- Two of these sit inside a microscope arm's folded elbow, one against each cheek, and end the travel of both arms. 4,000 a year.
- Datum: midway between the elbow's upper pivots (x = ±74, y = 0), x to the rear, y up.
- Cheeks: inner faces 54 mm apart, each with a 6.4 mm hole at (-43, -32).
- A 10 mm cross pin at (40, -26) holds a spring 20 mm across, which runs midway between the cheeks. The pin is screwed to one cheek only; the plate on the other cheek carries its free end.
- Links, 50 mm wide and centred, must meet the plate on these lines: raised forearm, through (-53, -74.5) and (-40, -79); rear arm's tail at full reach, through (1.6, -77) and (-3, -56.5); upright rear arm, through (59, -51) and (60, -35).
- Load: with the head taken off, the spring drives the forearm up with 12 Nm about (-20, -100).
- Room: nothing above y = -13.

All three stops fit on one flat outline, so a single laser-cut plate does the work of three brackets. Its edges lie on the given lines, with corners rounded to 2 mm.

I make it 10 mm thick in 5052 aluminium. Against the cheek it reaches in to 17 mm from the middle, so a 50 mm link overlaps it by 8 mm, and 34 mm stays free between the two plates for the 20 mm spring. The forearm meets its edge about 33 mm from the pivot: 12 Nm / 0.033 m = 360 N, or 180 N a plate. Spread over an edge some 14 mm long and 8 mm wide, that is under 3 MPa, even allowing for rounded corners.

One M6 screw and the cross pin, in a 10.1 mm hole, locate the plate and keep it from turning. Where that hole carries the pin's free end, even 300 N would press on its 10 x 10 mm with only 3 MPa. The M6 thread goes right through, so the same plate fits either cheek. It is tumbled and anodised.

The part in FreeCAD (millimetres):

```python
"""Stop plate."""

import FreeCAD as App
import Part
from FreeCAD import Vector
from math import cos, radians, sin, tan

LINK_H = 25
BOLT = 6
REAR_ANGLE, FORE_ANGLE, ELBOW_TIP = 90.7, 178.3, 2.5
REACH, LIFT = (-50, 1), (-28, 16)  # the upright rear arm stops clear of the post and its spring
ELBOW_UPPER, ELBOW_LOWER, ELBOW_SCREW = (74, 0), (20, -100), (-43, -32)
ELBOW_PIN = (40, -26)  # far enough back for a spring soft enough to balance the forearm at every height
STOP_T = 10
TAIL = 22
MITRE = 55
PIN_D = 10


def mirrored(p):
    return -p[0], p[1]


def on_link(pivot, angle, along, aside):
    """A point of a link that leaves the elbow's pivot at this angle."""
    a = radians(angle - ELBOW_TIP)
    return (pivot[0] + along * cos(a) - aside * sin(a),
            pivot[1] + along * sin(a) + aside * cos(a))


STOP_OUTLINE = [*[on_link(mirrored(ELBOW_LOWER), FORE_ANGLE - LIFT[1], x, -LINK_H / 2) for x in (40, 26)],  # meets the raised forearm,
                *[on_link(ELBOW_LOWER, REAR_ANGLE + 180 - REACH[0], -TAIL - y * tan(radians(MITRE)), y) for y in (5, 17)],  # the rear arm's tail at full reach
                *[on_link(ELBOW_UPPER, REAR_ANGLE + 180 - REACH[1], x, -LINK_H / 2) for x in (52, 36)],  # and the upright rear arm
                (ELBOW_PIN[0] + 11, ELBOW_PIN[1] + 12), (ELBOW_SCREW[0] - 9, ELBOW_SCREW[1] + 10)]


def stop_blank():
    points = [Vector(x, y, 0) for x, y in STOP_OUTLINE]
    outline = Part.makePolygon(points + points[:1])
    blank = Part.Face(outline).extrude(Vector(0, 0, STOP_T))
    upright = [e for e in blank.Edges if abs(e.Vertexes[0].Z - e.Vertexes[-1].Z) > STOP_T / 2]
    return blank.makeFillet(2, upright)


screw_hole = Part.makeCylinder(BOLT / 2, STOP_T, Vector(*ELBOW_SCREW, 0))
pin_hole = Part.makeCylinder((PIN_D + 0.1) / 2, STOP_T, Vector(*ELBOW_PIN, 0))

result = stop_blank().cut(screw_hole).cut(pin_hole)
Part.show(result)
```
